- Joins the foot and top plates of a floor pedestal that carries a robot arm; 1,000 a year.
- The plates are 20 mm thick, and their facing sides are 480 mm apart.
- Top plate: 404 mm square, with a 120 mm centre hole and four M16 threads right through it on a 320 mm square. These stay open from below.
- Foot plate: 460 mm square, with a 200 mm centre hole and floor anchors on a 390 mm square. A spanner must reach the anchors.
- Load: about 2.8 kN of weight and a tilting moment of 2,450 N m in normal starts and stops, twice that in an emergency stop.
- The arm reaches 2 m, so a small tilt here shows at the tool. Aim for less than 0.2 mm there from the column's bending in normal work.
- Indoors, on a depot floor.

Stiffness decides this part, not strength. I take S235 square tube, 300 mm wide with a 6 mm wall, sawn to 480 mm and welded to both plates.

Under 2,450 N m its top tilts by ML/EI = 2.45e6 × 480 / (210,000 × 1.02e8) = 0.000055 rad, or 0.11 mm at 2 m. A 150 mm tube of the same wall is 8.5 times less stiff and would show 0.9 mm. Stress is only about 7 MPa in an emergency stop.

The width also suits the plates. The tube's rounded corners pass 12 mm inside the M16 threads, so these stay open from below. On the foot, the anchors lie 45 mm outside the tube's sides, which leaves room for a spanner. Both centre holes fall inside the tube. Square saw cuts are all the machining it needs, and it is painted with the finished weldment.

The model, in build123d:

```python
"""Pedestal column."""

import math
from build123d import *

def polar(radius, angle, about=(0, 0)):
    return about[0] + radius * math.cos(math.radians(angle)), about[1] + radius * math.sin(math.radians(angle))


def rounded_box(x0, x1, y0, y1, r):
    """An outline is a list of circles (x, y, r), anticlockwise, with a belt drawn round them."""
    return [(x1 - r, y0 + r, r), (x1 - r, y1 - r, r), (x0 + r, y1 - r, r), (x0 + r, y0 + r, r)]


def grown(circles, by):
    return [(x, y, r + by) for x, y, r in circles]


PEDESTAL_HEIGHT, PEDESTAL_PLATE = 520, 20
COLUMN_SIDE, COLUMN_WALL, COLUMN_CORNER = 300, 6, 14


def outline(circles):
    """The face inside a belt drawn round circles; one of radius 0 is a corner."""
    if len(circles) == 1:
        return Face(Wire.make_circle(circles[0][2], Plane((*circles[0][:2], 0))))
    pairs = list(zip(circles, circles[1:] + circles[:1]))
    normals = [math.degrees(math.atan2(b[1] - a[1], b[0] - a[0]) - math.acos((a[2] - b[2]) / math.dist(a[:2], b[:2]))) for a, b in pairs]
    edges = []
    for k, (a, b) in enumerate(pairs):
        start, sweep = normals[k - 1], (normals[k] - normals[k - 1]) % 360
        if a[2]:
            edges.append(Edge.make_three_point_arc(*(polar(a[2], start + sweep * t, a) for t in (0, 0.5, 1))))
        edges.append(Edge.make_line(polar(a[2], normals[k], a), polar(b[2], normals[k], b)))
    return Face(Wire(edges))


def plate(circles, thickness, holes=(), windows=()):
    """holes: (spots, diameter)."""
    with BuildPart() as part:
        with BuildSketch():
            add(outline(circles))
            for spots, d in holes:
                with Locations(*spots):
                    Circle(d / 2, mode=Mode.SUBTRACT)
            for window in windows:
                add(outline(window), mode=Mode.SUBTRACT)
        extrude(amount=thickness)
    return part.part


def centred_box(width, height, r, about=(0, 0)):
    return rounded_box(about[0] - width / 2, about[0] + width / 2, about[1] - height / 2, about[1] + height / 2, r)


column = centred_box(COLUMN_SIDE, COLUMN_SIDE, COLUMN_CORNER)

result = plate(column, PEDESTAL_HEIGHT - 2 * PEDESTAL_PLATE, windows=[grown(column, -COLUMN_WALL)])
```
